- Lower face of a light box boom that holds the tail of a 3 g flapping flyer.
- Datum, in mm: the tail's hinge line; distances run forward from it. The boom's root is at 38.2, against the body's back panel.
- Side walls: 0.15 thick, outer faces 4.0 apart, with tabs 1.6 long at 9.3, 21.2 and 32.9.
- Two curved arms, 0.15 thick, turn with the tail inside the walls, with inner faces 3.0 apart. At this face's level they sweep as far forward as 3.9.
- A battery guard is glued underneath near 25.
- Loads: the tail's weight and air forces, shaken by a 25 Hz wingbeat. Sideways stiffness and low mass matter most.
- 20 a year.

A box boom gets its stiffness from the distance between its faces, so each face can be mostly holes. I laser-cut this one from 0.15 mm phenolic laminate, 4 mm wide and 37.9 mm long.

Four windows leave rails 0.75 mm wide along both edges and cross struts 0.6 mm wide. The struts sit at the side walls' tabs, so each of them meets a glued joint. There are no diagonals, so the frame can still rack a little between them: a side load bends the rails, most of all along the two long windows of 11.3 and 11.1 mm. The tabs fit in notches at the edges, 1.65 mm long, which leave about 0.57 mm of rail beside them.

The tail's arms need the last few millimetres. From 4.6 mm forward of the hinge to the end, the strip narrows to a tongue 2.6 mm wide, 0.2 mm clear of each arm's inner face. The full width starts 0.7 mm ahead of the arms' furthest reach. The tongue is solid, as it is no longer joined to the side walls.

The part in FreeCAD (millimetres):

```python
"""Boom bottom. x runs forward; the tail's hinge line, from which the brief measures, is at x = -46.2 (TAIL_X)."""

import FreeCAD as App
import Part
from FreeCAD import Vector

SHEET = 0.15  # panels, frames and ribs
GLUE = 0.05  # play of a slot
TAB = 1.6
REAR = -8
BOOM_HALF = 2
BOOM_Y = BOOM_HALF - SHEET / 2
RAIL, STRUT = 0.75, 0.6
STRUTS_X = (-36.9, -25, -13.3)
TAIL_X = -46.2
BOOM_BAYS = list(zip((TAIL_X + 3.6, *STRUTS_X), (*STRUTS_X, REAR - 0.8)))
ROCKER_PLAY = 0.2
ROCKER_Y = BOOM_HALF - SHEET - ROCKER_PLAY - SHEET / 2


def patch(x0, x1, y0, y1, radius=0):
    box = Part.makeBox(x1 - x0, y1 - y0, SHEET, Vector(x0, y0, -SHEET / 2))
    if radius:
        upright = [e for e in box.Edges if e.BoundBox.ZLength > SHEET / 2]
        box = box.makeFillet(radius, upright)
    return box


def slots(points, width, height):
    dx, dy = (width + GLUE) / 2, (height + GLUE) / 2
    return [patch(x - dx, x + dx, y - dy, y + dy) for x, y in points]


tongue = ROCKER_Y - SHEET / 2 - ROCKER_PLAY
panel = patch(TAIL_X + 4.6, REAR, -BOOM_HALF, BOOM_HALF)
panel = panel.fuse(patch(TAIL_X + 0.3, TAIL_X + 4.6, -tongue, tongue)).removeSplitter()
cuts = slots([(x, side * BOOM_Y) for x in STRUTS_X for side in (1, -1)], TAB, SHEET)
for start, end in BOOM_BAYS:
    cuts.append(patch(max(start, TAIL_X + 5.4) + STRUT / 2, end - STRUT / 2, RAIL - BOOM_HALF, BOOM_HALF - RAIL, 0.3))

result = panel.cut(cuts).removeSplitter()
Part.show(result)
```
